Background: a robot arm's elbow gearmotor hangs at the shoulder, on the outside of an upright plate, which also forms one wall of the electronics box behind it. Datum: the turntable's vertical axis (x to the rear) and its top face.
- Gearbox axis at x = -103, 58 high; pilot 32 x 2.7 mm, four M5 threads on a 40 mm circle, output collar 15 mm. From inside, the 18 mm nose of the hub on its shaft reaches 4 mm into the plate and turns there. Stall torque 16 N m; gearmotor 1.7 kg.
- The moving arm passes 0.6 mm from the inner face at its screw heads.
- Foot: M4 screws from below at x = -124, -80, 68; 4 mm dowels standing 6 mm up at x = -40, 46.
- Box: lid at 102 high, M2.5 screws at x = -13, 71. Rear panel at x = 78, M2.5 screws at 15 and 86 high.
- Motor leads, 6.5 mm thick, cross the foot near x = -106.
- An M16 cable gland at x = -50, 37 high, and an M3 earth screw at x = 65, 60 high.
- With the arm upright, a key must reach an arm screw at x = -33, 86 high.
- 300 a year.

One plate can be both bracket and box wall, which saves a joint between them. It is 7.94 mm 6061-T6, laser-cut; the foot and gearbox seat are then milled in one set-up, so the shoulder axis stands true to the turntable.

The thickness leaves 2 mm of metal each side of the M4 threads in the foot's edge. The gearbox's pilot sits in a 3 mm deep seat on the outer face. Its M5 screws come from inside and are countersunk, because the arm passes so close. At stall each carries 16 / 0.020 / 4 = 200 N.

The dowel holes in the foot are 4.1 mm, to take up the scatter between two drilled positions. A notch 17 wide and 8 high lets the motor leads through. A slot from x = -40 to -27.5, cut down to 74 high, opens the way for the key. The bracket's front corner is rounded to 33 mm about the shoulder axis. Threads for the gland and earth screw go straight through.

The model, in CadQuery:

```python
"""Far side plate: the near one mirrored, so z = 0 is its outer face. x is as in the brief, y is the height."""

from math import cos, radians, sin, tan
import cadquery as cq


def polar(radius, angle, centre=(0, 0)):
    return (centre[0] + radius * cos(radians(angle)), centre[1] + radius * sin(radians(angle)))


def pitch_circle(diameter, count, start=0):
    return [polar(diameter / 2, start + 360 * k / count) for k in range(count)]


THICK = 7.94
PITCH = {2.5: 0.45, 3: 0.5, 4: 0.7, 5: 0.8, 6: 1}
TAP_DRILL = {2.5: 2.05, 3: 2.5, 4: 3.3, 5: 4.2, 6: 5}
CLEARANCE = {2.5: 2.9, 3: 3.4, 4: 4.5, 5: 5.5}
SUNK_HEAD = {3: 5.6, 4: 8.96, 5: 11.2}  # M3 as DIN 965, the others ISO 10642
LEAD_IN = 0.3
GEARBOX_PILOT = 32
GEARBOX_SEAT = 3
GEARBOX_WAY = 20
GEARBOX_HOLES = pitch_circle(40, 4, 45)
DOWEL_EASE = 4.1
GLAND_D = 16
SHOULDER_X, SHOULDER_H, BRACKET_R = -103, 58, 33
FRONT_X, REAR_X, BOX_H = SHOULDER_X - BRACKET_R, 78, 102
NOTCH_X, NOTCH_H = (-111, -94), 8  # the cables' way through the foot
KEY_SLOT_X, KEY_SLOT_Z = (-40, -27.5), 74  # a key reaches the lowest pillar screw here
SIDE_SCREWS, SIDE_DOWELS = (-124, -80, 68), (-40, 46)
GLAND = (-50, 37)  # the arm's sleeve enters the far side plate behind the gearbox
SIDE_SPARES = [(-2, 7.5), (30, 7.5)]
FOOT_THREAD, DOWEL_DEPTH, PANEL_THREAD = 10, 7.5, 7
LID_SCREWS = (-13, 71)
REAR_SCREWS = (15, 86)
BOND_SCREW = (65, 60)


def rounded(thick, *corners):
    """A plate with the outline of corners (x, y, radius)."""
    body = cq.Workplane("XY").polyline([c[:2] for c in corners]).close().extrude(thick)
    for x, y, radius in corners:
        if radius:
            body = body.edges(cq.selectors.NearestToPointSelector((x, y, thick / 2))).fillet(radius)
    return body


def drilled_depth(size, depth):
    return depth + 3 * PITCH[size]


def blind(body, diameter, core, depth, drilled, places):
    """A tapped or reamed hole, with the deeper core hole and the drill's point."""
    point = drilled + core / 2 / tan(radians(59))
    hole = (
        cq.Workplane("XZ")
        .polyline([(0, 0), (core / 2, 0), (core / 2, -drilled), (0, -point)])
        .close()
        .revolve(360, (0, 0, 0), (0, 1, 0))
        .union(cq.Workplane("XY").circle(diameter / 2).extrude(-depth))
    )
    for at, way in places:
        body = body.cut(cq.Workplane(obj=hole.val().moved(cq.Plane(origin=at, normal=way).location)))
    return body


def tapped(body, size, depth, places):
    return blind(body, size, TAP_DRILL[size], depth, drilled_depth(size, depth), places)


SIDE_AXIS = (SHOULDER_X, SHOULDER_H)
SIDE_GEARBOX_HOLES = [(SHOULDER_X + x, SHOULDER_H + y) for x, y in GEARBOX_HOLES]
SIDE_FOOT_TAPS = [((x, 0, THICK / 2), (0, -1, 0)) for x in SIDE_SCREWS]
SIDE_FOOT_DOWELS = [((x, 0, THICK / 2), (0, -1, 0)) for x in SIDE_DOWELS]
SIDE_PANEL_TAPS = [((x, BOX_H, THICK / 2), (0, 1, 0)) for x in LID_SCREWS] + [((REAR_X, y, THICK / 2), (1, 0, 0)) for y in REAR_SCREWS]

# Shoulder bracket and box side in one
top = SHOULDER_H + BRACKET_R
plate = rounded(
    THICK,
    (FRONT_X, 0, 0), (NOTCH_X[0], 0, 0), (NOTCH_X[0], NOTCH_H, 3), (NOTCH_X[1], NOTCH_H, 3), (NOTCH_X[1], 0, 0),
    (REAR_X, 0, 0), (REAR_X, BOX_H, 0), (KEY_SLOT_X[1], BOX_H, 1), (KEY_SLOT_X[1], KEY_SLOT_Z, 3),
    (KEY_SLOT_X[0], KEY_SLOT_Z, 3), (KEY_SLOT_X[0], top, 10), (FRONT_X, top, BRACKET_R),
)

# The gearbox's seat with its lead-in, bored from the outer face
pilot = GEARBOX_PILOT / 2
seat = (
    cq.Workplane("XZ", origin=(SHOULDER_X, SHOULDER_H, 0))
    .polyline([(0, 0), (pilot + LEAD_IN, 0), (pilot, LEAD_IN), (pilot, GEARBOX_SEAT), (0, GEARBOX_SEAT)])
    .close()
    .revolve(360, (0, 0, 0), (0, 1, 0))
)
plate = plate.cut(seat)

# Holes through the plate, the countersinks in the inner face
plate = (
    plate.faces(">Z").workplane(origin=(0, 0, 0))
    .pushPoints([SIDE_AXIS]).hole(GEARBOX_WAY)
    .pushPoints(SIDE_GEARBOX_HOLES).cskHole(CLEARANCE[5], SUNK_HEAD[5], 90)
    .pushPoints(SIDE_SPARES).hole(4)
    .pushPoints([BOND_SCREW]).hole(3)
    .pushPoints([GLAND]).hole(GLAND_D)
)

# Holes in the edges
plate = tapped(plate, 4, FOOT_THREAD, SIDE_FOOT_TAPS)
plate = blind(plate, DOWEL_EASE, DOWEL_EASE - 0.2, DOWEL_DEPTH, DOWEL_DEPTH, SIDE_FOOT_DOWELS)
plate = tapped(plate, 2.5, PANEL_THREAD, SIDE_PANEL_TAPS)

result = plate
```
